- Carries a gear wheel and a chain sprocket between two ball bearings. Positions are from the inner bearing's face that looks toward the gears.
- Bearings: 8 mm bore, 5 mm wide. The outer one's facing side is at 61.8 mm, and its place may vary by a few tenths.
- Gear wheel: 10 mm bore, from 7.9 to 27.9 mm, with a 4 mm cross dowel at 22.9 mm.
- Sprocket: 10 mm bore, from 31.4 to 45.2 mm, with a 3 mm cross dowel at 40.4 mm. The chain runs at 32.8 mm.
- Both must come to their places without measuring.
- Peak load: 8.5 N m from wheel to sprocket, with 690 N of chain pull.
- Two a year; indoors.

The weakest section is the wheel's dowel hole. From the chain alone the inner bearing carries about 325 N, 25 mm away, so 8.3 N m bends a 10 mm shaft with a 4 mm hole through it: about 210 MPa. The gear's push and the torque add to that. Together they would bring 6061 close to its yield, but they leave a factor of about three in quenched and tempered 42CrMo4.

A 13 mm collar, 3.5 mm long, fills the space between wheel and sprocket. Each slides on from its own end, stops on the collar and is pinned there, so no spacers are needed.

The body is 9.98 mm for a sliding fit. It steps down to 8 mm journals whose shoulders meet the bearings, with 0.3 mm left free at the outer one so that tolerances can't squeeze them.

The shaft is turned to 73.8 mm, cross-drilled in a jig so that both holes sit at their set distances, and oiled.

CAD program (CadQuery, mm):

```python
"""Countershaft. Z runs outward from the shaft's inner end; the inner bearing's face, from which the brief measures, is at Z = 6."""

import cadquery as cq

TUBE = 15
LEAD_IN = 0.3
INNER_TOWER_X, OUTER_TOWER_X = 135, 220
CROSS_BEAM_LENGTH = OUTER_TOWER_X - INNER_TOWER_X - TUBE
PLATE = 3
SLIP_PLAY = 0.02
SHAFT_FLOAT = 0.3  # left free at the outer bearing, whose place varies
COUNTER_D, COUNTER_BODY_D, COUNTER_COLLAR_D, COUNTER_JOURNAL = 8, 10, 13, 6
BEARING_FLANGE = 1.1
MOTOR_X = INNER_TOWER_X + TUBE / 2
COUNTER_START = MOTOR_X + PLATE + BEARING_FLANGE - COUNTER_JOURNAL
COUNTER_LENGTH = CROSS_BEAM_LENGTH - 2 * (PLATE + BEARING_FLANGE - COUNTER_JOURNAL)
LARGE_DOWEL, SMALL_DOWEL, DOWEL_LEAD_IN = 4, 3, 0.5
WHEEL_FACE = 10
WHEEL_HUB = 10
WHEEL_X = 154.5
SPROCKET_X = 178
SPROCKET_PIN_AT = 9


def band(d, z0, z1, start=0.0, end=0.0):
    """A stretch of one diameter, with chamfers at its ends."""
    r = d / 2
    return [(r - start, z0)] * bool(start) + [(r, z0 + start), (r, z1 - end)] + [(r - end, z1)] * bool(end)


COUNTER_COLLAR = (WHEEL_X + WHEEL_FACE + WHEEL_HUB - COUNTER_START, SPROCKET_X - COUNTER_START)  # wheel and sprocket stop on it
COUNTER_BODY_END = COUNTER_LENGTH - COUNTER_JOURNAL - SHAFT_FLOAT
COUNTERSHAFT = (band(COUNTER_D, 0, COUNTER_JOURNAL, start=0.5) + band(COUNTER_BODY_D - SLIP_PLAY, COUNTER_JOURNAL, COUNTER_COLLAR[0], start=LEAD_IN)
                + band(COUNTER_COLLAR_D, *COUNTER_COLLAR) + band(COUNTER_BODY_D - SLIP_PLAY, COUNTER_COLLAR[1], COUNTER_BODY_END, end=LEAD_IN)
                + band(COUNTER_D, COUNTER_BODY_END, COUNTER_LENGTH, end=0.5))
WHEEL_PIN_AT = WHEEL_FACE + WHEEL_HUB / 2
COUNTER_PINS = [(WHEEL_X + WHEEL_PIN_AT - COUNTER_START, COUNTER_BODY_D, LARGE_DOWEL), (COUNTER_COLLAR[1] + SPROCKET_PIN_AT, COUNTER_BODY_D, SMALL_DOWEL)]


def pin_holes(body, *pins):
    """Drilled across, with a lead-in where the dowel enters."""
    for at, across, d in pins:
        body = (
            body.copyWorkplane(cq.Workplane("XZ", origin=(0, -across / 2, 0)))
            .pushPoints([(0, at)])
            .cskHole(d, d + 2 * DOWEL_LEAD_IN, 90, depth=across + 1)
        )
    return body


shaft = (
    cq.Workplane("XZ")
    .polyline([(0, 0), *COUNTERSHAFT, (0, COUNTER_LENGTH)])
    .close()
    .revolve(360, (0, 0), (0, 1))
)

result = pin_holes(shaft, *COUNTER_PINS)
```
